Design the large gear that drives the propeller of a 20 g airplane. The datum is the front face of the shaft's bearing; distances run forward from it.

The pinion has 9 teeth, module 0.3, 20 degrees and a profile shift of +0.35. It spans 1.1 to 4.1 mm, and its axis is 7.65 mm from yours. The ratio is 42:9.

The shaft has a shoulder at 0.15 mm. Ahead of that it is 1.4 mm in diameter, with a knurl whose crests reach 1.5 mm. A 6 mm drum that carries the propeller is pressed on next, with its rear face at 3.7 mm. The bearing is 2.4 mm in diameter, chamfered to 2.0 mm at its front face.

Normal speed is about 5,400 rpm. A blocked propeller puts 5 mN m on the gear. It runs dry, in hall dust, and every gram on the nose counts. We need 5,000 a year.

With 42 teeth the pitch radius is 6.3 mm, so a blocked propeller loads a tooth with 5 / 6.3 = 0.8 N. Moulded acetal carries that on a face of 1.3 mm and runs dry.

The pinion's shift of +0.35 is matched by -0.35 here, which keeps the centres at 7.65 mm. Backlash of 0.2 modules, 0.06 mm, is taken off this gear's teeth.

The toothed disc lies at the front, from 2.4 to 3.7 mm, inside the pinion's width with 0.4 mm to spare at the front. A 3.4 mm hub reaches back to the shoulder. The gear is thus 3.55 mm long, which gives the press fit length and fills the space up to the drum. The bore is 1.35 mm, for the knurl to bite, with a chamfer at the end that goes on first. That chamfer is wider than the shoulder, so the gear is pressed on against a 0.15 mm shim, which sets the end play. The chamfer is only 0.15 mm: its mouth of 1.65 mm passes the knurl and the shoulder, and the hub meets the bearing's 2.0 mm face on a ring 0.175 mm wide. A chamfer of 0.3 mm would open the bore to 1.95 mm and leave a ring of 0.025 mm, which moulding scatter can take away.

Six holes of 1.8 mm on a 3.6 mm radius lighten the disc. They leave spokes of 1.8 mm and a rim of 1.3 mm under the teeth. The gate sits on the front face of a spoke.

The part in CadQuery (millimetres):

```python
"""Spur gear. z = 0 is its front face, 3.7 mm ahead of the bearing's, and z runs back toward the bearing.

BUSH_X and GEAR_X are the front faces of bearing and gear, counted aft along the airplane.
"""

from math import acos, cos, degrees, pi, radians, sin, tan
import cadquery as cq

TIGHT = 0.05  # the bore is this much smaller than the shaft under its knurl
MOUTH = 0.15  # chamfer at the mouth of the bore: it passes the knurl, and leaves the hub a ring to bear on the bearing's face
MODULE = 0.3
GEAR_TEETH = 42
SHIFT = 0.35
BACKLASH = 0.2
KNURL_D = 1.4  # the shaft is stepped down under its knurl, whose crests rise to 1.5 and pass the bush
BUSH_X = -27.5
END_PLAY = 0.15
GEAR_X, GEAR_W, GEAR_HUB, GEAR_HOLE, GEAR_HOLES, GEAR_HOLE_R = -31.2, 1.3, 3.4, 1.8, 6, 3.6


def polar(r, angle):
    return r * cos(radians(angle)), r * sin(radians(angle))


def teeth(module, count, shift, backlash=0.0):
    """Outline of an involute spur gear of 20 degrees, with a tooth on +x."""
    pressure = radians(20)
    pitch = module * count / 2
    base, tip, root = pitch * cos(pressure), pitch + module * (1 + shift), pitch - module * (1.25 - shift)
    involute = lambda a: tan(a) - a
    half = lambda r: degrees((pi / 2 + 2 * shift * tan(pressure) - backlash) / count + involute(pressure) - involute(acos(min(base / r, 1))))
    heel = root + module / 4  # the gap between two teeth ends in one arc
    foot = max(base, heel)
    radii = [foot + (tip - foot) * k / 3 for k in range(4)]
    outline = cq.Workplane("XY").moveTo(*polar(heel, -half(foot)))
    for n in range(count):
        mid = 360 * n / count
        if foot > heel:
            outline = outline.lineTo(*polar(foot, mid - half(foot)))
        outline = (
            outline.spline([polar(r, mid - half(r)) for r in radii[1:]], includeCurrent=True)
            .lineTo(*polar(tip, mid + half(tip)))
            .spline([polar(r, mid + half(r)) for r in radii[-2::-1]], includeCurrent=True)
        )
        if foot > heel:
            outline = outline.lineTo(*polar(heel, mid + half(foot)))
        outline = outline.threePointArc(
            polar(root, mid + 180 / count), polar(heel, mid + 360 / count - half(foot))
        )
    return outline.close()


GEAR_L = BUSH_X - END_PLAY - GEAR_X

hub = cq.Workplane("XY").circle(GEAR_HUB / 2).extrude(GEAR_L)

gear = (
    teeth(MODULE, GEAR_TEETH, -SHIFT, BACKLASH)
    .extrude(GEAR_W)
    .union(hub)
    .edges(
        cq.selectors.BoxSelector(
            (-GEAR_HUB, -GEAR_HUB, GEAR_W - 0.1), (GEAR_HUB, GEAR_HUB, GEAR_W + 0.1), boundingbox=True
        )
    )
    .fillet(GEAR_W / 3)
)

holes = (
    cq.Workplane("XY")
    .polarArray(GEAR_HOLE_R, 0, 360, GEAR_HOLES)
    .circle(GEAR_HOLE / 2)
    .extrude(GEAR_W)
)

result = (
    gear.cut(holes)
    .faces(">Z")
    .workplane(origin=(0, 0, GEAR_L))
    .hole(KNURL_D - TIGHT)
    .faces(">Z")
    .edges(cq.selectors.RadiusNthSelector(0))
    .chamfer(MOUTH)
)
```
